- One stage of a diffusion pump's jet stack. It feeds vapour upward and forms a ring jet, aimed down and outward, over the stage below.
- Datum: the stack's axis, and the top face of the lower stage's lip as height 0.
- Below: that lip has an outside radius of 158 and an edge rounded by 6. Three spacers stand on it at radius 144, 120° apart, 10 high, with pegs of 5 that reach 6 further.
- Above: this stage's lip must lie at height 190, with an outside radius of 122. It carries three like spacers at radius 108.
- A tube 90 across passes up the middle, with vapour round it.
- The ring throat should be 4 to 5 wide.
- Surroundings: vacuum, silicone oil vapour, up to 240 °C. The stage lifts out for washing.
- Quantity: 150 a year.

This is a thin round shell with a shoulder, and 150 a year do not pay for press tools. I spin it from 2 mm aluminium 3003. The shape never narrows on its way down, so it comes off its former, and the inside corners have a radius of 4, two walls.

The shoulder rests on the three lower spacers. From its edge a skirt drops 32 while it spreads by 14. Between the skirt and the rounded lip below lies a throat of 4.4. Past it the passage widens and sends the vapour down and outward.

Above the shoulder a cone 50 high narrows the wall to the chimney. The lip at the top turns in to a radius of 97, which gives the spacers a flat seat and leaves 52 round the centre tube.

All six peg holes are 5.5 for pegs of 5. They locate the stages, yet the stack still comes apart by hand.

The model, in build123d:

```python
"""Middle stage. Its z = 0 is the middle of its own lip's wall, 189 above the brief's datum.

Radii and heights run along the middle of the wall; those in JETS count from the pump's axis and foot.
"""

from math import cos, radians, sin
from build123d import *

def polar(radius, angle, z=0):
    return Vector(radius * cos(radians(angle)), radius * sin(radians(angle)), z)


JET_T, JET_FILLET, JET_LIP, SKIRT_OUT, SKIRT_DROP = 2, 5, 24, 14, 32
JETS = [(187, 448), (157, 640), (121, 830), (47, 1068)]  # radius and height of each chimney's lip
JET_CONES = {1: 30, 2: 50, 3: 90}  # height of the cone above each skirt
SPACER_H = 10
PEG_HOLE = 5.5
SPACER_IN = 13
JET_GAP = SPACER_H + JET_T


def folded(middle, t, radius=None):
    """The section of a sheet along its middle line; bends have one thickness inside unless said."""
    with BuildSketch() as section:
        with BuildLine():
            FilletPolyline(middle, radius=radius or 1.5 * t)
        trace(line_width=t)
    return section.sketch


def skirt_line(radius, z):
    return [(radius, z), (radius + SKIRT_OUT, z - SKIRT_DROP)]


def stage_line(n):
    """Lip, chimney, cone, the shoulder that stands on the spacers, and the nozzle's skirt."""
    (below, below_z), (radius, z) = JETS[n - 1], JETS[n]
    shoulder = below_z + JET_GAP - z
    return [(radius - JET_LIP, 0), (radius, 0), (radius, shoulder + JET_CONES[n]), (below - JET_LIP, shoulder), *skirt_line(below, shoulder)]


def spacer_places(n, z=0):
    """The three spacers on lip n."""
    return [polar(JETS[n][0] - SPACER_IN, a, z) for a in (0, 120, 240)]


def stage_pegs(n):
    return spacer_places(n) + spacer_places(n - 1, stage_line(n)[-2][1])


middle = stage_line(2)
pegs = stage_pegs(2)

with BuildPart() as piece:
    with BuildSketch(Plane.XZ):
        add(folded(middle, JET_T, JET_FILLET))
    revolve()
    for at in pegs:
        with Locations(at):
            Hole(PEG_HOLE / 2, JET_T)

result = piece.part
```
